- A moving beam holds a rolling cable loop. This part closes the beam from behind.
- Datum: front face of the beam's main bar y = 0 (rearward positive), pulley axis z = 0, middle x = 0.
- Upper support: a tie bar, rear face y = 50, from z = 79 to 89, with threads at x = -170, 0 and 170, z = 84.
- The top cover's rear return has its inner face at y = 52 and ends at z = 76. Its screws go into those threads.
- Uprights at x = ±216. The front cover ends at z = 14.5, and the back should end level with it.
- A motor plate with screw heads fills x = -214.5 to -198.5, y = 45 to 54, up to z = 22.
- The cable and its moving bracket reach y = 48.4 and must never be touched, even when a hand pushes the lower edge with 20 N.
- 60 a year; laboratory cleaners.

Only the upper edge can be held, between tie bar and cover, so the plate hangs free for about 70 mm. It needs stiffness without flanges, which would take room from the cable.

- 2 mm 5052 sheet fills the gap from y = 50 to 52 exactly. With 140 mm of width working, 20 N at the lower edge bends it by 20 x 69.5³ / (3 x 70,000 x 93) = 0.34 mm. At 1 mm thickness it would be eight times as much. The moving cable is 1.6 mm away.
- The blank is laser-cut and stays flat, 431 x 75.5 mm, with 0.5 mm at each upright.
- A notch in the lower left corner clears the motor plate by 2 mm at the side and 1 mm above.
- Three 3.4 mm holes let the cover's screws pass.
- The edges are brushed, then the plate is powder-coated.

CAD program (CadQuery, mm):

```python
"""Beam back. Closes the beam from behind, under the cover's return"""

import cadquery as cq

WIDTH = 457
SHEET = 1
BACK_T = 2
PULLEY_L = 14
SHIM_T = 0.5
SPAN = 432
HALF = SPAN / 2
REAR = 53
SPINE_T = 10
TIE_Z = 84
TIE_SCREWS = (-170, 0, 170)
COVER_EDGE = 14.5
X_PULLEY = 206.5
PLATE_T = 6
MOTOR_PLATE_Y = SPINE_T + PLATE_T + 2 * (SHIM_T + PULLEY_L)
WEB_X = (-8, 8)
WEB_Z = (9, 22)
CLEARANCE = {2.5: 2.9, 3: 3.4, 4: 4.5, 5: 5.5}

# round the motor plate
notch = (
    cq.Workplane(origin=(-WIDTH / 2, MOTOR_PLATE_Y, 0))
    .box(WEB_X[1] + 2 - X_PULLEY + WIDTH / 2, REAR - MOTOR_PLATE_Y, WEB_Z[1] + 1, centered=False)
    .edges("|Y")
    .fillet(2)
)

result = (
    cq.Workplane(origin=(0.5 - HALF, REAR - SHEET - BACK_T, COVER_EDGE))
    .box(2 * (HALF - 0.5), BACK_T, TIE_Z + 6 - COVER_EDGE, centered=False)
    .edges("|Y")
    .fillet(1)
    .cut(notch)
    .faces(">Y")
    .workplane(origin=(0, REAR - SHEET, TIE_Z))
    .pushPoints([(x, 0) for x in TIE_SCREWS])
    .hole(CLEARANCE[3], BACK_T)
)
```
